The front wheel of a three-wheeled golf trolley needs a fork, which also carries the cradle that the bag stands on.

Datum is the wheel's axle, an M8 through bolt. The wheel is 130 mm in diameter and 70 mm wide over its bearings; spacers will be cut to suit. The cradle's flat mounting face slopes up and back at 45 degrees, 32 mm from the axle measured squarely. Its four M5 screws are 25 mm either side of the middle, 124 and 162 mm from the axle along the slope. The frame's 22 mm steel tube is welded on squarely from underneath, 145 mm along the slope.

The wheel doesn't swivel. To make the trolley run straight, each end of the axle must shift about 1.5 mm each way, level with the ground.

The bag presses with 200 N. Bumps may push the wheel up with 300 N, and sliding in turns gives 60 N sideways. Mud must not jam the wheel. 3,000 a year.

One piece of 3 mm S235 sheet, laser cut and bent to a U, gives both legs and the cradle's seat with only two bends. It is welded to the tube and powder coated with it.

The legs are 84 mm apart, 7 mm clear of the wheel on each side. The web starts 74 mm along the slope from the axle, which leaves about 14 mm for mud over the tread. Each leg is 26 mm wide round the axle and grows toward the web.

The axle's slots are 8.4 mm wide and 11.4 mm long. They are cut at 45 degrees to the web, so they lie level once the fork is in place.

Sideways, 30 N on each leg at 74 mm bend it to under 60 MPa, even with no help from the axle. Wheel and bag press on the same piece from opposite sides, so most of the bag's weight never reaches the tube. The flat web round the tube's weld should be tested over kerbs.

The part in build123d (millimetres):

```python
"""Fork, drawn upside down: the cradle's mounting face is z = 0, y runs up the slope, and the axle lies at y = -110, z = 32."""

from math import acos, atan2, cos, hypot, radians, sin, tan
from build123d import *

M5_HOLE = 5.5
SEAT_TILT = 45
SEAT_SCREW_X, SEAT_SCREW_YS = 25, (14, 52)
SEAT_SCREWS = [(side * SEAT_SCREW_X, y) for side in (-1, 1) for y in SEAT_SCREW_YS]
FORK_T = 3
FORK_GAP = 84
FORK_WEB = (-36, 66)
FORK_EYE = (-110, 32)
TRACKING = 1.5


def outline(corners):
    """A polygon; a third number rounds that corner."""
    with BuildSketch() as sketch:
        Polygon(*[corner[:2] for corner in corners], align=None)
        for x, y, *radius in corners:
            if radius:
                fillet(sketch.vertices().sort_by_distance((x, y, 0))[0], radius[0])
    face = sketch.face()
    return Sketch([face if face.normal_at().Z > 0 else -face])


def tangent(point, centre, radius, hand):
    """Where a line from the point touches the circle."""
    dx, dy = point[0] - centre[0], point[1] - centre[1]
    angle = atan2(dy, dx) + hand * acos(radius / hypot(dx, dy))
    return centre[0] + radius * cos(angle), centre[1] + radius * sin(angle)


def lug(corners, centre, radius):
    """An outline that runs anticlockwise through the corners and closes round an eye."""
    with BuildSketch() as sketch:
        first, last = tangent(corners[0], centre, radius, -1), tangent(corners[-1], centre, radius, 1)
        Polygon(first, *corners, last, centre, align=None)
        with Locations(centre):
            Circle(radius)
    return sketch.sketch


def peg(d, z0, z1, draft=0):
    """A round boss or hole of diameter d at z0; a negative draft widens it toward z1."""
    base = Plane((0, 0, z0), z_dir=(0, 0, z1 - z0))
    if not draft:
        return Solid.make_cylinder(d / 2, abs(z1 - z0), base)
    return Solid.make_cone(d / 2, d / 2 - abs(z1 - z0) * tan(radians(draft)), abs(z1 - z0), base)


def channel(gap, t, web, leg):
    """Sheet bent to a U, with an inner radius of one thickness: the web on z = 0, the legs (y, z) upward."""
    with BuildPart() as bent:
        with BuildSketch(Plane.XZ.offset(-web[1])):
            add(outline([(-gap / 2 - t, 0, 2 * t), (gap / 2 + t, 0, 2 * t), (gap / 2 + t, 5 * t), (-gap / 2 - t, 5 * t)]))
            add(outline([(-gap / 2, t, t), (gap / 2, t, t), (gap / 2, 5 * t), (-gap / 2, 5 * t)]), mode=Mode.SUBTRACT)
            split(bisect_by=Plane.XZ.offset(-2 * t), keep=Keep.TOP)
        extrude(amount=web[1] - web[0])
        for x in (gap / 2, -gap / 2 - t):
            extrude(Plane.YZ.offset(x) * leg, amount=t, dir=(1, 0, 0))
    return bent.part


def fork_leg():
    """The axle's slots lie level: sliding one end sets the trolley running straight.."""
    with BuildSketch() as leg:
        add(lug([(FORK_WEB[0], 9), (FORK_WEB[0], 2 * FORK_T), (FORK_WEB[1], 2 * FORK_T), (FORK_WEB[1], 20), (-20, 46)], FORK_EYE, 13))
        with Locations(FORK_EYE):
            SlotCenterToCenter(2 * TRACKING, 8.4, rotation=SEAT_TILT, mode=Mode.SUBTRACT)
    return leg.sketch


with BuildPart() as fork:
    add(channel(FORK_GAP, FORK_T, FORK_WEB, fork_leg()))
    with Locations(SEAT_SCREWS):
        add(peg(M5_HOLE, 0, FORK_T), mode=Mode.SUBTRACT)

result = fork.part
```
